Two rods guide the carriage of a syringe pump, which moves the plunger with 196 N on axes up to 54.6 mm above the deck. From its middle and the deck, the 8 mm rods run at ±29, height 19, in bushes 11 mm outside and 8 long; a 6 mm screw runs at height 13, where a 12 mm cross nut enters from the back, notched down to height 14.5 to pass under the back rod, with its spring from −21 to −8 and an M3 guide screw at 15. Across the front, at height 40, slide two jaws with tongues 16.9 mm high and 17 deep and 21.5 mm tees 3 to 7 mm behind the face, and an anvil between them takes M3 screws at heights 34.5 and 45.5; the carriage may be 45 mm long, every millimetre saved adds travel, users slide it by hand and wipe it with ethanol, and we make 400 a year.

Length is the main choice: a longer carriage tilts less but loses travel. I take 30 mm. A bush at each end of each bore leaves 14 mm between them, just enough for the 12 mm nut to cross.

The largest syringe pushes 41.6 mm above the screw, which gives 196 × 41.6 = 8150 N mm. With the bushes' centres 22 mm apart, each end carries 370 N, or 185 N a bush. On 8 × 8 mm that is 2.9 MPa.

The body is milled from 6061 and anodised, 90 mm wide, and runs 1.5 mm above the deck. The T-slot goes right across, so a jaw can enter from each end. It leaves 12.5 mm of metal behind it for the anvil's screws, whose heads are counterbored, and 4.5 mm above the bushes. The nut's bore stops at −21, 2.5 mm short of the front rod's bore, and its end seats the spring. A crest 13 mm wide rises to 63 mm as a hold for sliding by hand.

The model, in CadQuery:

```python
"""Pusher."""

import cadquery as cq

CLEAR = {3: 3.4, 4: 4.5, 5: 5.5}

ROD_Y = 29
ROD_Z = 19
SCREW_Z = 13
PUSHER_L = 30
PUSHER_W = 90
PUSHER_BOTTOM = 1.5
PUSHER_TOP = 55.5
RODS = [(-ROD_Y, ROD_Z), (ROD_Y, ROD_Z)]
FACE = PUSHER_L / 2
CREST_W, CREST_TOP, CREST_R = 13, 63, 6
BUSH_D = 11
SCREW_PASS = 8.5
NUT_D = 12
NUT_BORE_END = -21
GUIDE_Y = 15
JAW_Z = 40
SLOT_H = 17
SLOT_FLOOR = -2.5
TEE_H = 22
TEE_BACK = 8
TEE_FRONT = 12
ANVIL_HOLES = [(0, JAW_Z - 5.5), (0, JAW_Z + 5.5)]

front = cq.Workplane("YZ", origin=(FACE, 0, 0))
back = cq.Workplane(cq.Plane(origin=(-FACE, 0, 0), xDir=(0, -1, 0), normal=(-1, 0, 0)))
nut_end = cq.Workplane("XZ", origin=(0, NUT_BORE_END, SCREW_Z))

crest = (
    cq.Workplane("XY", origin=(0, 0, PUSHER_BOTTOM))
    .box(PUSHER_L, CREST_W, CREST_TOP - PUSHER_BOTTOM, centered=(True, True, False))
    .edges("|X and >Z")
    .fillet(CREST_R)
)

# T-slot for the jaws
slot = cq.Workplane("XY", origin=(SLOT_FLOOR, 0, JAW_Z)).box(
    FACE - SLOT_FLOOR, PUSHER_W, SLOT_H, centered=(False, True, True)
)
tee = cq.Workplane("XY", origin=(TEE_BACK, 0, JAW_Z)).box(
    TEE_FRONT - TEE_BACK, PUSHER_W, TEE_H, centered=(False, True, True)
)

pusher = (
    cq.Workplane("XY", origin=(0, 0, PUSHER_BOTTOM))
    .box(PUSHER_L, PUSHER_W, PUSHER_TOP - PUSHER_BOTTOM, centered=(True, True, False))
    .union(crest)
    .cut(slot)
    .cut(tee)
    .copyWorkplane(front)
    .pushPoints(RODS)
    .hole(BUSH_D)
    .copyWorkplane(front)
    .pushPoints([(0, SCREW_Z)])
    .hole(SCREW_PASS)
    .copyWorkplane(nut_end)
    .pushPoints([(0, 0)])
    .hole(NUT_D, PUSHER_W)
    .copyWorkplane(front)
    .pushPoints([(GUIDE_Y, SCREW_Z)])
    .hole(3, FACE)
    .copyWorkplane(back)
    .pushPoints(ANVIL_HOLES)
    .cboreHole(CLEAR[3], 6, 3.5, FACE)
)

result = pusher
```
